- Keeps a robot's metal torch clamp electrically apart from the torch body, in case the body picks up welding voltage.
- Datum: the front face of the ring on the torch body, distances forward. The ring is 86 mm in diameter.
- Torch body: 56 mm in diameter, from 0 to 57.
- Clamp: two halves, 62 mm bore, 86 mm outside, from 3 to 55. They press together with about 20 kN.
- Next metal part of the torch: from 59.
- A sliding sleeve, 87 mm inside, comes back over the clamp's front end as far as 49.
- The piece must hold the torch's position without creeping, also when warm, and stand knocks of 32 N m.
- 300 a year.

Between the 56 mm body and the 62 mm clamp there is room for a wall of about 3 mm, and that wall must carry the grip. The clamp's 20 kN over 62 × 52 mm make about 6 MPa. A soft plastic would creep under that when warm and let the torch shift, so the bush is phenolic laminate.

The bore is 56.1 mm, which leaves 0.05 mm all round for bonding to the body. The outside is 62 mm, the clamp's own bore.

A flange, 3 mm thick and 84 mm in diameter, stands between ring and clamp, so the torch also has a firm stop along its axis. It stays 1 mm inside both. At the front the bush reaches 2 mm past the clamp, which lengthens the path over its surface, and ends 2 mm short of the next metal part.

It is turned from laminate tube, with 0.5 mm chamfers where the bore starts and at the front end.

CAD program (OpenSCAD, mm):

```openscad
// Torch insulator. Z runs forward, and the front face of the torch body's ring, the brief's datum, is at z = 15.

$fn = 180;

GLUE = 0.1;  // on the bore of a bonded seat

CLAMP_R = 43;
CLAMP_BORE = 62;
CLAMP_Z = [18, 70];
BODY_D = 56;
BODY_RING_Z = [6, 15];
CHAMFER = 0.5;

bore_r = (BODY_D + GLUE) / 2;
flange_r = CLAMP_R - 1;
sleeve_r = CLAMP_BORE / 2;
back = BODY_RING_Z[1];
front = CLAMP_Z[1] + 2;

module torch_insulator() {
    rotate_extrude()
        polygon([
            [bore_r + CHAMFER, back],
            [flange_r, back],
            [flange_r, CLAMP_Z[0]],
            [sleeve_r, CLAMP_Z[0]],
            [sleeve_r, front - CHAMFER],
            [sleeve_r - CHAMFER, front],
            [bore_r, front],
            [bore_r, back + CHAMFER],
        ]);
}

torch_insulator();
```
